At the tip of a robot's wrist, this piece holds the outer ring of the tool flange's bearing and the seal that keeps oil in and coolant out. Measured forward from the wrist casing's front face, which has an 82 mm H7 bore and six M3 threads on an 89.4 mm circle, the 60 × 76 × 8 crossed-roller bearing lies at 4 to 12 mm with a clamp ring behind it, and the 65 × 78 × 7 lip seal at 20.5 to 27.5, on a turning sleeve 65 mm across whose end is at 38. The clamp ring is 75.8 mm across behind the bearing, and its 82 mm collar sits in the casing's bore, from 7.5 to 5 mm behind the face. The bearing must be clamped firmly although its width varies by 0.12 mm, the joint to the casing must be oil-tight, and the tool can tilt it with up to 82 N m; 2,000 a year.

The piece is all rings about one axis, and its walls are thin: 3.5 mm round the bearing and 2.5 mm round the seal. C45 keeps these seats round where aluminium would give more. It is turned in two chuckings, drilled and blackened.

A spigot of 82 mm centres it in the casing and carries an O-ring groove. The 96 mm flange is set so that 0.3 mm stays open to the casing when the bearing is just touched. The six screws therefore always press on the bearing, whatever its width within 0.12 mm.

Ahead of the flange the body narrows to 83 mm, which leaves room for the M3 heads. Between bearing and seal the bore closes to 70 mm. This makes the shoulder for both and still clears the 65 mm sleeve. A milled tick on the front rim marks the joint's zero.

CAD program (build123d, mm):

```python
"""J6 housing. z runs forward along its axis, and the casing's front face lies at z = 62 (CASING_W)."""

import math
from typing import NamedTuple
from build123d import *

PX = (1, 0, 0)
PY = (0, 1, 0)
PZ = (0, 0, 1)
NZ = (0, 0, -1)
PITCH = {2.5: 0.45, 3: 0.5, 4: 0.7, 5: 0.8, 6: 1, 8: 1.25, 10: 1.5, 12: 1, 15: 1, 16: 2, 25: 1.5, 36: 1.5}  # M12, M15, M25 and M36 are fine threads
TAP_DRILL = {3: 2.5, 4: 3.3, 5: 4.2, 6: 5, 8: 6.8, 10: 8.5, 12: 11, 16: 14, 25: 23.5}
CLEAR = {2.5: 2.9, 3: 3.4, 4: 4.5, 5: 5.5, 6: 6.6, 8: 9, 10: 11, 16: 18}
LEAD_IN = 0.5
DRILL_POINT = 140
SLIP = 0.03  # a spigot is so much under its bore
SLOT_PLAY = 1  # a dowel in a slot has so much room toward each end
NIP = 0.3  # with a bearing of full width, the flange stands so far off the casing, and the spigot off the clamp ring's collar: the screws press on the bearing alone
TICK_W, TICK_DEPTH = 2, 0.6


class Cut(NamedTuple):
    """A machined feature: its mouth lies at `at` and looks along `out`; it goes `depth` in, and clears `over` in front of the mouth."""
    kind: str
    at: tuple
    out: tuple
    d: object = 0
    depth: float = 0
    over: float = 0


def pad(at, out, w, h, over, r=10):
    """A flat, w along the first axis of its plane, milled by a cutter of radius r."""
    return [Cut("pad", tuple(at), out, (w, h, r), 0, over)]


def drilled(spots, out, d, depth, over=0):
    return [Cut("hole", tuple(p), out, d, depth, over) for p in spots]


def tick(at, out, w=TICK_W, h=TICK_W):
    """A zero mark. It lines up with its mate across the joint when the axis stands at 0."""
    return pad(shifted([at], out, -TICK_DEPTH)[0], out, w, h, TICK_DEPTH + 0.1, TICK_W / 2)


def plane_at(at, out):
    """A plane that looks along out. Its first axis is Y if it looks along X, else X."""
    out = Vector(out).normalized()
    first = Vector(PY if abs(out.X) > 0.9 else PX)
    return Plane(Vector(at), first - out * first.dot(out), out)


def polar(r, angle, about=(0, 0)):
    return about[0] + r * math.cos(math.radians(angle)), about[1] + r * math.sin(math.radians(angle))


def shifted(spots, way, by):
    return [tuple(Vector(p) + Vector(way) * by) for p in spots]


def outline(points, r=0):
    """A closed wire through (x, y) or (x, y, corner radius)."""
    corners = []
    for before, p, after in zip([points[-1], *points], points, [*points[1:], points[0]]):
        here, radius = Vector(p[:2]), p[2] if len(p) > 2 else r
        a, b = (Vector(before[:2]) - here).normalized(), (Vector(after[:2]) - here).normalized()
        half = math.radians(a.get_angle(b)) / 2
        corners.append([here + a * (radius / math.tan(half)), here + (a + b).normalized() * (radius / math.sin(half) - radius), here + b * (radius / math.tan(half))] if radius else [here])
    edges = []
    for corner, following in zip(corners, [*corners[1:], corners[0]]):
        if len(corner) > 1:
            edges.append(Edge.make_three_point_arc(*corner))
        if (corner[-1] - following[0]).length > 1e-6:
            edges.append(Edge.make_line(corner[-1], following[0]))
    return Wire(edges)


def oblong(x0, x1, y0, y1, r=0):
    return [(x0, y0, r), (x1, y0, r), (x1, y1, r), (x0, y1, r)]


def stack(plane, sections, r=0, smooth=False):
    """A loft through (height, outline) on a plane; with r, all its edges are rounded."""
    solid = Solid.make_loft([plane.offset(h) * outline(points) for h, points in sections], not smooth)
    return solid.fillet(r, solid.edges()) if r else solid


def prism(plane, points, start, end):
    return Solid.extrude(plane.offset(start) * Face(outline(points)), plane.z_dir * (end - start))


def chamfered(profile):
    """A lathe profile of (r, z) or (r, z, chamfer), as plain points."""
    points = []
    for before, p, after in zip([profile[-1], *profile], profile, [*profile[1:], profile[0]]):
        here = Vector(p[:2])
        points += [tuple(here + (Vector(q[:2]) - here).normalized() * p[2])[:2] for q in (before, after)] if len(p) > 2 else [p]
    return points


def turned(profile, at=(0, 0, 0), out=PZ):
    """A profile of (r, z) or (r, z, chamfer), revolved about out."""
    return plane_at(at, out) * Solid.revolve(Plane.XZ * Face(outline(chamfered(profile))), 360, Axis.Z)


def tube(bore, d, z0, z1, edge=0):
    """The profile of a plain ring, or of a rod if bore is 0."""
    c = (edge,) if edge else ()
    return [(bore / 2, z0, *(c if bore else ())), (d / 2, z0, *c), (d / 2, z1, *c), (bore / 2, z1, *(c if bore else ()))]


def tap_drill(m, depth):
    """Diameter and full depth of the hole under a thread."""
    return TAP_DRILL[m], depth + 2 * PITCH[m]


def cutter(cut):
    """The room that a machined feature takes."""
    top, point = cut.over + 0.01, math.tan(math.radians(90 - DRILL_POINT / 2))
    if cut.kind in ("face", "pad"):
        w, h, r = cut.d or (2000, 2000, 0)
        return prism(plane_at(cut.at, cut.out), oblong(-w / 2, w / 2, -h / 2, h / 2, r), 0, cut.over)
    if cut.kind == "slot":
        run, r = Vector(cut.d[0]) - Vector(cut.at), cut.d[1]
        return prism(Plane(cut.at, run, cut.out), oblong(-r, run.length + r, -r, r, r), 0, cut.over)
    if cut.kind == "dowel slot":
        levels = [(z, cut.d[0] / 2 + flare) for z, flare in ((-cut.depth, 0), (-LEAD_IN, 0), (top, LEAD_IN + top))]
        return stack(Plane(cut.at, cut.d[1], cut.out), [(z, oblong(-r - SLOT_PLAY, r + SLOT_PLAY, -r, r, r)) for z, r in levels])
    if cut.kind in ("spigot", "groove"):
        return turned(tube(*cut.d, 0, top), cut.at, cut.out)
    r = cut.d / 2
    if cut.kind == "tap":
        d, deep = tap_drill(cut.d, cut.depth)
        side = [(r, top), (r, -cut.depth), (d / 2, -cut.depth), (d / 2, -deep), (0, -deep - d / 2 * point)]
    else:
        side = {**dict.fromkeys(("pocket", "bore", "thread"), [(r, top), (r, -cut.depth), (0, -cut.depth)]),
                "seat": [(r + LEAD_IN + top, top), (r, -LEAD_IN), (r, -cut.depth), (0, -cut.depth)],
                "hole": [(r, top), (r, -cut.depth), (0, -cut.depth - r * point)],
                "ream": [(r, top), (r, -cut.depth), (r - 0.1, -cut.depth), (r - 0.1, -cut.depth - 1), (0, -cut.depth - 1 - r * point)],
                "sink": [(r + top, top), (0, -r)]}[cut.kind]
    return turned([(0, top), *side], cut.at, cut.out)


def machine(cuts):
    """Takes a list of machined features from the piece that is being built."""
    for cut in cuts:
        if cut.kind in ("face", "pad", "slot", "spigot", "groove"):
            add(cutter(cut), mode=Mode.SUBTRACT)
    for kinds in (("pocket",), ("thread",), ("seat", "bore", "sink"), ("hole", "tap", "ream", "dowel slot")):
        if cutters := [cutter(cut) for cut in cuts if cut.kind in kinds]:
            add(cutters, mode=Mode.SUBTRACT)


GROOVE_DEPTH = 1.6
GROOVE_W = 2.7
CASING_W = 62
J6_SPIGOT = 82
J6_SPIGOT_W = 57
J6_GROOVE = J6_SPIGOT - 2 * GROOVE_DEPTH, 58.5, 58.5 + GROOVE_W
J6_SCREWS = [polar(44.7, 30 + 60 * k) for k in range(6)]
J6_SEAT_W = 74
J6_FLANGE_W = 69
J6_END_W = 90
J6_HOUSING = [(38, J6_SPIGOT_W + NIP, 0.4), (J6_SPIGOT / 2 - SLIP / 2, J6_SPIGOT_W + NIP, 0.4), (J6_SPIGOT / 2 - SLIP / 2, CASING_W + NIP), (48, CASING_W + NIP, 0.4),
              (48, J6_FLANGE_W, 0.4), (41.5, J6_FLANGE_W), (41.5, J6_END_W, 0.8), (39, J6_END_W, 0.4), (39, J6_END_W - 7.5), (35, J6_END_W - 7.5), (35, J6_SEAT_W), (38, J6_SEAT_W)]
J6_HOUSING_CUTS = drilled([(*p, CASING_W + NIP) for p in J6_SCREWS], NZ, CLEAR[3], 8) + tick((0, 42, J6_END_W), PZ, h=4.5)


def turned_groove(d, z0, z1):
    return [Cut("groove", (0, 0, z0), PZ, (d, d + 4), 0, z1 - z0)]


profile = J6_HOUSING
cuts = turned_groove(*J6_GROOVE) + J6_HOUSING_CUTS

with BuildPart() as piece:
    with BuildSketch(Plane.XZ):
        with BuildLine():
            Polyline(chamfered(profile), close=True)
        make_face()
    revolve(axis=Axis.Z)
    machine(cuts)

result = piece.part
```
